Ahead of the rear wheels of a pallet vehicle, a member must join both side walls and hold the front ends of the two inner wheel plates. Heights are from the ground, y from the vehicle's middle, in mm.

- Walls: inner faces at y = ±654.
- Floor sheet: top at z = 63.
- Wheel plates: 12 thick, y = ±(496 to 508), z = 63 to 234; they butt against its rear face.
- Cable ducts cross over it with their undersides at z = 234. A small rest for them, 160 wide, is held on its front at mid-width.
- Load: a rear wheel carries 11 kN. Half goes to the wall and half to the wheel plate, whose front end passes on about 2.8 kN, upward.
- The wheels' axis is at z = 150.
- Damp surroundings; 20 a year.

Each wheel plate pushes up 152 mm from its wall, so the bending moment is 2.8 kN x 0.152 m = 426 N m between the plates. A plain upright plate takes that easily: 8 mm of S355, 171 mm high, sees about 12 MPa even through a 70 mm hole.

The height follows from the neighbours. The plate stands on the floor sheet at 63 mm and ends at 234 mm, level with the ducts' undersides and the wheel plates' tops. It runs the full 1,308 mm from wall to wall, so its ends and lower edge can be fillet welded without brackets.

Three 70 mm holes lie at y = -300, 0 and 300, at z = 150. That is almost mid-height, where they take little from the bending strength.

It is a flat laser blank with no bends or threads, powder coated after welding.

The part in build123d (millimetres):

```python
"""Cross member."""

import math
from build123d import *

PLATE = 6
HEAVY = 8
HALF = 660  # outer face of a side wall
INNER = HALF - PLATE
POCKET_Z = 184
POCKET = (180, 100, 5)
FLOOR_Z, FLOOR_T = 60, 3
FLOOR_TOP, BEAM_TOP = FLOOR_Z + FLOOR_T, POCKET_Z + POCKET[1] / 2
WHEEL_Z = 150


def sin(degrees):
    return math.sin(math.radians(degrees))


def cos(degrees):
    return math.cos(math.radians(degrees))


def outline(corners):
    """A face through corners (u, v) or (u, v, radius)."""
    spots, edges, ends = [Vector(*c[:2]) for c in corners], [], []
    for k, (corner, p) in enumerate(zip(corners, spots)):
        if len(corner) < 3 or not corner[2]:
            ends.append((p, None, p))
            continue
        a, b = (spots[k - 1] - p).normalized(), (spots[(k + 1) % len(spots)] - p).normalized()
        half = a.get_angle(b) / 2
        reach = corner[2] * cos(half) / sin(half)
        ends.append((p + a * reach, p + (a + b).normalized() * corner[2] * (1 / sin(half) - 1), p + b * reach))
    for (start, middle, end), following in zip(ends, ends[1:] + ends[:1]):
        if middle is not None:
            edges.append(Edge.make_three_point_arc(start, middle, end))
        if (following[0] - end).length > 1e-6:
            edges.append(Edge.make_line(end, following[0]))
    return Face(Wire(edges))


def holes(d, points):
    """Round holes in the open sketch."""
    with Locations(*[tuple(p) for p in points]):
        Circle(d / 2, mode=Mode.SUBTRACT)


with BuildPart() as member:
    with BuildSketch(Plane.YZ):
        add(outline([(-INNER, FLOOR_TOP), (INNER, FLOOR_TOP), (INNER, BEAM_TOP), (-INNER, BEAM_TOP)]))
        holes(70, [(y, WHEEL_Z) for y in (-300, 0, 300)])
    extrude(amount=HEAVY)

result = member.part
```
